A robot's upper arm is covered by a front and a rear half shell. Screws hold the halves near the bottom; at the top they have nothing to hold on to and would gape. This piece ties them there.

- The halves form a tube of 55 mm inside diameter with a 2 mm wall, which begins 30.5 mm below the shoulder's centre.
- Each half has a hole for one countersunk M2 x 3 screw, 35.5 mm below the shoulder's centre, at the front and at the rear.
- It is slid on from below, over a metal rim 52 mm in diameter.
- Inside it, a shoulder bridge with its fork arms turns 90° each way; their corners and screw heads reach a radius of 25.4 mm. Cables lie at up to 25.9 mm.
- Hands grip and squeeze the arm here.
- 200 a year.

Everything happens between a 52 mm rim that must pass through and a 55 mm tube outside: 1.5 mm of radius. A plain turned ring fits. With a bore of 52.4 it slides over the rim with 0.2 mm a side, and with 55 outside it lies against the halves all round. That leaves a 1.3 mm wall.

The height comes from the squeezing hand. A ring 5 mm high would hold the screws, but taken alone, two opposite presses of 50 N would push it in by 1.1 mm a side, where the screw heads inside leave 0.8 mm, and bend it at 300 MPa, while 6061-T6 yields at about 276. So the ring is 17 mm high: then even 100 N push it in by only 0.7 mm a side, at 180 MPa. It may then touch the cables, but they lie loose and can give way inward. The added height is all below the screws, where the halves are free inside: the ring ends 5.5 mm above the bosses of their lower screws.

A plastic ring so thin would hardly hold a thread. In 6061 the M2 screw gets about two and a half turns, which is enough to keep two light shells together. The 3 mm screw ends just short of the bore, so nothing scrapes the cables or the bridge that turns inside.

The ring reaches 2.5 mm above the middle of the screws and 14.5 mm below it, which leaves 1.5 mm of metal above each thread. It is turned and bored, and both holes are tapped in a jig, straight across from each other. The edges of the bore are deburred, since the cables move past the lower one when the arm turns.

The model, in build123d:

```python
"""Cuff ring."""

import math
from build123d import *

DRILL_POINT = 140
CUFF_D = 59
CUFF_WALL = 2
CUFF_RING, CUFF_RING_Z = (52.4, 2.5, 14.5), -35.5  # bore, and its reach above and below the screws; it ties the two halves at the top, and bears a squeezing hand


def facing(origin, out, up=None):
    """A place whose z points along out, and whose y along up."""
    up = Vector(up or ((0, 0, 1) if abs(out[2]) < 0.9 else (0, 1, 0)))
    return Plane(origin, x_dir=up.cross(Vector(out)), z_dir=out).location


def turned(profile):
    """A solid of revolution about z from (radius, z) corners."""
    with BuildPart() as part:
        with BuildSketch(Plane.XZ):
            Polygon(*profile, align=None)
        revolve(axis=Axis.Z)
    return part.part


def plain(d, depth, sink=0, blind=False):
    """A drilled hole from z = 0 down, with a countersink or lead-in of that diameter."""
    r, mouth = d / 2, max(sink, d) / 2
    point = r / math.tan(math.radians(DRILL_POINT / 2)) * blind
    return turned([(0, 0), (mouth, 0), *([(r, r - mouth)] if mouth > r else []), (r, -depth), (0, -depth - point)])


def cut(tool, *places):
    add([place * tool for place in places or [Pos()]], mode=Mode.SUBTRACT)


def cuff_ring_screws(r):
    return [facing((0, way * r, CUFF_RING_Z), (0, way, 0)) for way in (-1, 1)]


def cuff_ring_profile():
    r, bore, top, end = CUFF_D / 2 - CUFF_WALL, CUFF_RING[0] / 2, CUFF_RING_Z + CUFF_RING[1], CUFF_RING_Z - CUFF_RING[2]
    return [(bore, top), (r, top), (r, end), (bore, end)]


with BuildPart() as hoop:
    add(turned(cuff_ring_profile()))
    cut(plain(2, 2), *cuff_ring_screws(CUFF_D / 2 - CUFF_WALL))

result = hoop.part
```
